We need a cover for the front end of a server rail; it also holds the rack hook's pin and gives the server's slam latch something to catch. Lengths run rearward from the cover's own front face, depths inward from the line of rack holes, heights from mid-height.

Behind it stands the bracket's end plate, 38.1 mm high, from 4.7 to 6.2 mm. The plate has a lug on each edge, 1.6 mm deep, soft enough to be spread. The 3.03 mm hook pin lies across at 3.2 mm, 8 mm deep. Hook, finger tab and spring fill the space from 3.3 mm above to 4.4 mm below, and the tab comes out at the front.

The latch pulls forward with 50 N on a 1 mm lip, 12.1 mm above, reaching 6.7 mm ahead. A threaded insert with a 7.6 mm body sits 12 mm below, 2.6 mm deep. The slide passes 12.5 mm deep. Yearly need: 200,000.

A latch lip 1 mm thick suggests making the whole cover from 1 mm sheet, with the lip lanced out of its face. I use S355 in a progressive die, zinc plated.

Both sides fold back over the edges of the bracket's plate. Each has a slot that is 4 mm wide inside and 3 mm at its rear edge, so a lug spread into it cannot let the cover pull forward. The pin's holes are reamed in line through both sides to 3.0 mm for a press fit.

The opening for the hook runs from 3.65 mm above to 4.8 mm below, wider on the spring's side. It cuts the folded inner rim, so a narrow bridge behind the hook's eye joins the two halves again. The rim ends 11.7 mm deep, 0.8 mm clear of the slide.

The lip's line of pull lies 1.3 mm from the root of its bend: 50 N gives 65 N·mm over a 6.2 mm width, about 70 MPa with the direct tension.

The model, in CadQuery:

```python
"""Latch cover. x runs down from mid-height, y rearward from the front face, z inward; the line of rack holes lies at z = 4.9."""

from math import pi
import cadquery as cq

FRONT_POST = 6.2
PLATE = 1.5
FACE = FRONT_POST - PLATE
LUG_Z, LUG_W = 6.5, 3  # staked lugs hold the cover
COVER_HALF, COVER_Z, COVER_LIP = 20.1, (1.2, 16.6), 4.6
INSERT_AT = (12, 7.5)
INSERT_D = 7.6
STRIKE_X, STRIKE_Z, STRIKE_OUT = -13.4, (3.4, 9.6), 6.7
PIN_D = 3
FRONT_PIVOT = (FACE - PIN_D / 2, 12.9)
T = 1
R = 0.8
BEND = R + T / 2


def block(xs, ys, zs):
    return cq.Workplane(origin=(xs[0], ys[0], zs[0])).box(
        xs[1] - xs[0], ys[1] - ys[0], zs[1] - zs[0], centered=False
    )


(low, top), turn = COVER_Z, R + T
tip = STRIKE_X + BEND * pi / 2 + STRIKE_OUT - R

cover = (
    cq.Workplane("XY", origin=(0, 0, low))
    .hLine(COVER_HALF - turn)
    .tangentArcPoint((turn, turn))
    .vLineTo(FRONT_POST)
    .hLine(-T)
    .vLineTo(turn)
    .tangentArcPoint((-R, -R))
    .hLineTo(0)
    .mirrorY()
    .extrude(top - low)
)
cover = cover.cut(block((turn - COVER_HALF, COVER_HALF - turn), (0, T), (top - turn - 0.6, top)))

lip = (
    cq.Workplane("YZ")
    .moveTo(0, top - turn - 0.6)
    .vLine(0.6)
    .tangentArcPoint((turn, turn))
    .hLineTo(COVER_LIP)
    .vLine(-T)
    .hLineTo(turn)
    .tangentArcPoint((-R, -R))
    .vLine(-0.6)
    .close()
    .extrude(COVER_HALF - turn - 1.2, both=True)
)

# bridge behind the hook's eye
bridge = (
    cq.Workplane("XY", origin=(0.5, COVER_LIP + 0.5, top - T))
    .box(12.5, 3.6, T, centered=(True, True, False))
    .edges("|Z")
    .fillet(0.8)
)

cover = cover.union(lip).union(bridge)
cover = cover.cut(block((-3.65, 4.8), (0, 5.4), (low + T, top)))
for x in (-7.6, 8.6):
    cover = cover.cut(block((x - 0.8, x + 0.8), (0, turn + 0.6), (top - turn - 0.6, top)))

openings = (
    cq.Workplane("XZ")
    .polyline([
        (STRIKE_X, STRIKE_Z[0] - T),
        (STRIKE_X + 2.7, STRIKE_Z[0] - T),
        (tip + T, STRIKE_Z[1] - 1.3),
        (tip + T, STRIKE_Z[1] + T),
        (STRIKE_X, STRIKE_Z[1] + T),
    ])
    .close()
    .moveTo(*INSERT_AT)
    .circle(INSERT_D / 2)
    .extrude(-T)
)
cover = cover.cut(openings)

# strike for the server's own latch
strike_bend = (
    cq.Workplane("XY", origin=(STRIKE_X, -R, STRIKE_Z[0]))
    .circle(turn)
    .circle(R)
    .extrude(STRIKE_Z[1] - STRIKE_Z[0])
    .intersect(block((STRIKE_X, STRIKE_X + turn), (-R, T), STRIKE_Z))
)
strike = (
    cq.Workplane("YZ", origin=(STRIKE_X + R, 0, 0))
    .polyline([
        (-R, STRIKE_Z[0]),
        (-R, STRIKE_Z[1]),
        (-STRIKE_OUT, STRIKE_Z[1]),
        (-STRIKE_OUT, STRIKE_Z[1] - 0.8),
        (-R - 0.3, STRIKE_Z[0]),
    ])
    .close()
    .moveTo(-3, STRIKE_Z[1] - 1.85)
    .circle(0.65)
    .extrude(T)
)
cover = cover.union(strike_bend).union(strike)

dovetail_and_pivot = (
    cq.Workplane("YZ")
    .polyline([
        (FACE, LUG_Z - LUG_W / 2 - 0.5),
        (FRONT_POST, LUG_Z - LUG_W / 2),
        (FRONT_POST, LUG_Z + LUG_W / 2),
        (FACE, LUG_Z + LUG_W / 2 + 0.5),
    ])
    .close()
    .moveTo(*FRONT_PIVOT)
    .circle(PIN_D / 2)
    .extrude(COVER_HALF, both=True)
)

result = cover.cut(dovetail_and_pivot)
```
